Four of these carry a drone's 0.22 kg camera gimbal and keep rotor shake out of the picture; at 20,000 aircraft that makes 80,000 a year. Each stands between a 1.6 mm plastic ceiling and a 1.21 mm metal plate 5.7 mm above it, with a 5 mm hole in both. The gimbal hangs from the plate, so its weight presses the parts together. No more than an eighth of the shake at 65 Hz may pass, and the plate moves up to 2 mm to its stops. As the gimbal pans, its arm swings under the two rear dampers, 2.2 mm below the ceiling. Rain reaches the underside of the ceiling, while the space above must stay dry. Fitting should need no tools or adhesive.

An eighth at 65 Hz calls for a natural frequency near 20 Hz: 1 / ((65/20)² - 1) = 0.105. For 0.22 kg that means (2π x 20)² x 0.22 = 3,500 N/m, or about 0.9 N/mm for each damper. The gimbal then sags 0.6 mm.

Solid rubber of this height would be far too stiff, so I use a hollow bulb, 10.6 mm across with a 0.8 mm wall, which gives way by bulging. Silicone keeps its softness in the cold. The stiffness of the finished bulb has to be measured.

A 5 mm neck at each end fills its hole, and an 8 mm lip behind it buttons the damper in. A plain chamfer on the upper lip, ending at 6.8 mm, wouldn't lead it into the 5 mm hole, and pressing the plate down would just flatten the bulb. So the lip narrows over 1.5 mm into a tail, 4 mm across and 6 mm long: the plate is laid over the four tails, and fingers pull each lip through. Cone and tail stand 7.5 mm above the plate; with the plate 2 mm up that makes 9.5 mm, and there are 10 mm of height. The lower lip narrows only to 7.4 mm, so it isn't led in. It goes in first, while hands still reach both faces of the ceiling: fingers pinch it, tuck it into the hole and draw it through from below. That has to be tried on the first mouldings.

The lower lip hangs 0.8 mm below the ceiling, which leaves the pan arm 1.4 mm. With the plate 2 mm up at its stops, the arm would rub the two rear dampers by 0.6 mm, so I've asked the designer of the cover above, which carries the upper stops, to bring them 1 mm lower. The arm then clears the lips by 0.4 mm. The top is closed, because an open bore would let rain from the bay up into the dry space. The bore stays open below, where the mould's core comes out and the rubber is blown off it.

The model, in FreeCAD:

```python
"""Damper. A thin-walled bulb, shut at the top, that buttons into the bay's ceiling and into the plate; z = 0 lies on the ceiling."""

import FreeCAD as App
import Part
from FreeCAD import Vector

WALL = 1.6
CEILING_Z = 59.2  # underside of the gimbal bay's ceiling
TILT_Z = 17
CRANK_LENGTH = 40
DRIVE_H = 9.5
PLATE_T, PLATE_Z = 1.21, TILT_Z + CRANK_LENGTH + DRIVE_H
DAMPER_D = 10.6
DAMPER_NECK = 5
DAMPER_LIP = 8
DAMPER_WALL = 0.8
DAMPER_CONE, DAMPER_TAIL = 1.5, (4, 6)  # height of the upper lip's cone; width and length of the tail that pulls it through the plate

gap, neck, lip = PLATE_Z - CEILING_Z - WALL, DAMPER_NECK / 2, DAMPER_LIP / 2
bore, seat, top = neck - 1, neck + 0.4, gap + PLATE_T
tail, cone = DAMPER_TAIL[0] / 2, top + DAMPER_CONE
tip = cone + DAMPER_TAIL[1]


def polyline(*points):
    return Part.makePolygon([Vector(x, 0, z) for x, z in points]).Edges


def arc(*points):
    return Part.Arc(*[Vector(x, 0, z) for x, z in points]).toShape()


edges = polyline((seat, gap), (neck, gap), (neck, top), (lip, top), (tail, cone), (tail, tip), (0, tip), (0, top), (bore, top), (bore, gap - DAMPER_WALL), (seat - 0.1, gap - DAMPER_WALL))
edges.append(arc((seat - 0.1, gap - DAMPER_WALL), (DAMPER_D / 2 - DAMPER_WALL, gap / 2), (seat - 0.1, DAMPER_WALL)))
edges += polyline((seat - 0.1, DAMPER_WALL), (bore, DAMPER_WALL), (bore, -WALL - 0.8), (lip - 0.3, -WALL - 0.8), (lip, -WALL), (neck, -WALL), (neck, 0), (seat, 0))
edges.append(arc((seat, 0), (DAMPER_D / 2, gap / 2), (seat, gap)))
damper = Part.Face(Part.Wire(edges)).revolve(Vector(0, 0, 0), Vector(0, 0, 1), 360)

result = damper
Part.show(result)
```
